- Two plastic covers meet on the flank of a medical robot. At one point on each flank, a single screw must hold both down.
- Datum: the screw's axis. It is an M8 button-head screw, 20 mm long, with a head 14 mm across. Its thread starts just under the covers.
- The covers are 5 mm thick and flush. Across the seam they bulge outward to a radius of about 298 mm, with the crest at the screw. The seam between them is 1 mm wide and runs 9 mm from the axis; only one cover has the screw hole.
- At least 8 mm of thread must engage.
- People brush past, and staff wipe the place with disinfectant.
- 40 a year.

The screw head reaches only 7 mm from its axis, so it can't touch the second cover beyond the seam. A washer 36 mm across reaches 18 mm and laps that cover by 8.5 mm.

It is 4 mm thick to stay stiff over the lap. With the 5 mm cover, that leaves about 11 mm of the 20 mm screw for the thread. The 9 mm hole clears M8.

A flat underside doesn't hold the second cover down: it bears on the crest of the bulge, and stands 0.15 mm off that cover at the seam and 0.54 mm at the rim. So the underside has a hollow of 298 mm radius, and lies on both covers. It is 0.54 mm deep, all of it added below the 4 mm, which stay whole under the screw head. The hollow is fitted to run along the seam.

The outer rim is bevelled by 2 mm, so clothes and cloths slide over it. Stainless steel 303 needs no paint, which the screw head would scratch, and it turns easily. It stands alcohol wipes, but chlorine disinfectant can pit it; where staff use that, the washer must be of 316L. Forty rings a year come off the bar, have the hollow milled, then go through the tumbler.

The model, in FreeCAD:

```python
"""Cover washer."""

import FreeCAD as App
import Part
from FreeCAD import Vector

WASHER_OUT, WASHER_IN = [(18, -1), (18, 2), (16, 4)], [(4.5, -1), (4.5, 4)]      # turned 1 longer below, for the hollow
HOLLOW_R = 298      # the covers' bulge across the seam; its crest is at z = 0


def turned(outside, inside):
    """The section between two profiles that both run upward."""
    corners = [Vector(r, 0, z) for r, z in outside + inside[::-1]]
    return Part.Face(Part.makePolygon(corners + corners[:1]))


def make_cover_washer():
    """The seam runs along x."""
    washer = turned(WASHER_OUT, WASHER_IN).revolve(Vector(0, 0, 0), Vector(0, 0, 1), 360)
    hollow = Part.makeCylinder(HOLLOW_R, 40)
    hollow.Placement = App.Placement(Vector(-20, 0, -HOLLOW_R), App.Rotation(Vector(0, 1, 0), 90))
    return washer.cut(hollow)


result = make_cover_washer()
Part.show(result)
```
